Each AA cell in this toy's holder needs a spring at its minus end, two per toy and 100,000 a year. The spring presses the cell against the opposite contact and carries the current, up to about 2.2 A if the motor stalls.

It is fixed by an eyelet with a 2.5 mm tube and a 4 mm flange, clinched through the wall on the cell's axis. Take the face under the flange, on which the spring sits, as datum. With the longest cell (50.5 mm) the minus end stands 2.5 mm from it, with the shortest (49.2 mm) 3.8 mm. One spring's seat is 6.4 mm across, and a moving switch part passes just outside it, so nothing may bulge beyond. The other spring sits on a ring tag 4.3 mm across, whose face is 0.65 mm from the wall, with nothing moving beside it. Aim for 2 to 4 N on the cell. Cells are changed by hand, many times.

A coil that can shrink to 2.5 mm and still push calls for thin wire and few turns. I use 0.4 mm spring steel wire, coiled 6.4 mm across to match the wider seat, then nickel plated and baked.

The wire begins as a flat eye, 2.8 mm inside, which goes round the tube and is trapped by the flange. It then swings out to the coil. The first 1.25 turns are close, so they lie on the wider seat and cannot bulge. On the ring tag they overhang and may sink up to 0.65 mm, to the wall, which costs about 0.4 N. Two open turns at 3.6 mm pitch do the work, and 1.5 close turns make a flat end for the cell. The spring stands 9.5 mm high when free.

I expect about 3 N on a cell. The wire then sees 8 x 3 x 6 / (3.14 x 0.4³) = 720 MPa, which spring wire stands through many changes of cell.

Thin steel has a price: about 0.14 ohm, so a stall at 2.2 A makes 0.7 W in each spring. The wire has some 130 mm² of surface, which sheds roughly 0.0065 W per °C in still air. If the wheels stay jammed, it could settle about 100 °C above the room, enough to burn a finger and soften the holder. Before release, the toy must be run on fresh cells with its wheels held until the springs get no hotter. If they are then too hot to touch, 0.01 mm of copper goes under the nickel, which halves their resistance, and the test is repeated. From 100 °C above the room that would still leave at least 50 °C, which burns a finger too. If the repeated test shows this, the toy needs a motor of the same size wound for half the stall current, 1.1 A. Even without copper, each spring then makes 0.14 x 1.1² = 0.17 W and settles about 26 °C above the room.

CAD program (CadQuery, mm):

```python
"""Cell spring. A flat eye for the eyelet, half a turn outward, then the coils. It stands free until a cell goes in."""

import math
import cadquery as cq

WIRE, COIL_R, EYE_R, EYE_ANGLE = 0.4, 3, 1.6, 240
COILS = [(1.25, 0.7), (2, 3.6), (1.5, 0.7)]  # turns and pitch: close, open, close. They press on a cell with 2.5 to 3 N


def polar(radius, degrees):
    return radius * math.cos(math.radians(degrees)), radius * math.sin(math.radians(degrees))


swing = (EYE_R + COIL_R) / 2
points = [(*polar(EYE_R, 180 - EYE_ANGLE + a), 0) for a in range(0, EYE_ANGLE, 30)]
points += [(COIL_R - swing + polar(swing, a)[0], polar(swing, a)[1], 0) for a in range(180, 360, 30)]
turn = height = 0
for turns, pitch in COILS:
    points += [(*polar(COIL_R, turn + a), height + pitch * a / 360) for a in range(0, round(360 * turns), 30)]
    turn, height = turn + 360 * turns, height + pitch * turns
points.append((*polar(COIL_R, turn), height))

path = cq.Workplane("XY", origin=(0, 0, WIRE / 2)).spline(points)
start = cq.Plane(origin=path.val().startPoint(), normal=path.val().tangentAt(0))
spring = cq.Workplane(start).circle(WIRE / 2).sweep(path, isFrenet=True)

result = spring
```
